On an electric leg this part closes the belt case and also passes the whole thrust from the leg's round steel neck into it: 4,050 N either way in service, and 11 kN either way in an overrun. From the leg's axis, with x toward the motor, the case's face runs from x -31 to 103 and is 68 mm wide; its belt room runs from -22.5 to 95 and is 45 mm wide with 8.5 mm corners; M5 threads lie at x -24, 21 and 66, 28 mm either side. The neck is 44 mm across, and its four M5 screws on a 13 mm square reach 7.5 mm beyond its end, while inside the room the turning screw ends 3.5 mm behind the case's face, and the motor's four long nuts, which reach in at the room's sides, end 3 mm behind it. Dust must stay out; 180 a year.

This is a structural plate more than a lid, because the neck presses on it right over the open belt room. I make it 9 mm thick with a 2.5 mm raised pad that fits the room with 0.1 mm of play all round. The pad locates the cover, helps to keep dust out and still clears the turning screw by 1 mm and the motor's nuts by 0.5 mm.

The neck sits in a recess 1.5 mm deep, which centres it and leaves 10 mm of metal. Pull is the hard case, because only the case's screws hold the cover: as a beam 44 mm wide, less two holes, it sees 5,500 x 21.5 / (34 x 10² / 6) = 209 MPa, below the 275 MPa where 6061-T6 yields.

The neck's screws thread straight into those 10 mm and use 7.5 of them. Six sunk M5 screws hold the cover to the case. Milling gives pad, recess and holes in accurate relation, and the part is painted on its outside only, with recess and threads masked: a coat there would keep out the neck and its screws, and one on the pad would use up its play.

CAD program (CadQuery, mm):

```python
"""Belt cover."""

import cadquery as cq

LEAD = 0.5
CLEAR = {3: 3.4, 4: 4.5, 5: 5.5, 6: 6.6, 10: 11}
NECK_D = 44
NECK_BOLTS = 13
NECK_SEAT = 1.5
CASE_FROM = -31
CASE_TO = 103
CASE_W = 68
CASE_R = 2
COVER_T = 9
ROOM_FROM = -22.5
ROOM_TO = 95
ROOM_W = 45
ROOM_R = 8.5
COVER_PILOT = 2.5
COVER_BOLT_X = 21
COVER_BOLT_PITCH = 45
COVER_BOLT_Y = 56
HEADS = {4: (8, 4.5), 5: (9.5, 5.5)}  # counterbores for cap screws: diameter, depth


def square(pitch, x=0):
    return [(x + i * pitch / 2, j * pitch / 2) for i, j in ((1, 1), (-1, 1), (-1, -1), (1, -1))]


COVER_BOLTS = [(COVER_BOLT_X + i * COVER_BOLT_PITCH, j * COVER_BOLT_Y / 2) for j in (-1, 1) for i in (-1, 0, 1)]


def case_outline():
    return (
        cq.Sketch()
        .push([((CASE_FROM + CASE_TO) / 2, 0)])
        .rect(CASE_TO - CASE_FROM, CASE_W)
        .reset()
        .vertices()
        .fillet(CASE_R)
        .reset()
    )


def belt_room(play=0):
    return (
        cq.Sketch()
        .push([((ROOM_FROM + ROOM_TO) / 2, 0)])
        .rect(ROOM_TO - ROOM_FROM - 2 * play, ROOM_W - 2 * play)
        .reset()
        .vertices()
        .fillet(ROOM_R - play)
        .reset()
    )


outline, pilot = case_outline(), belt_room(0.1)
result = (
    cq.Workplane("XY")
    .placeSketch(outline)
    .extrude(COVER_T)
    .union(cq.Workplane("XY").placeSketch(pilot).extrude(COVER_T + COVER_PILOT))
    .edges(">Z")
    .chamfer(LEAD)
    .pushPoints([(0, 0)])
    .circle(NECK_D / 2)
    .cutBlind(NECK_SEAT)
    .pushPoints(square(NECK_BOLTS))
    .circle(5 / 2)
    .cutBlind(COVER_T + COVER_PILOT)
    .pushPoints(COVER_BOLTS)
    .circle(CLEAR[5] / 2)
    .cutBlind(COVER_T)
    .pushPoints(COVER_BOLTS)
    .circle(HEADS[5][0] / 2)
    .cutBlind(HEADS[5][1])
)
```
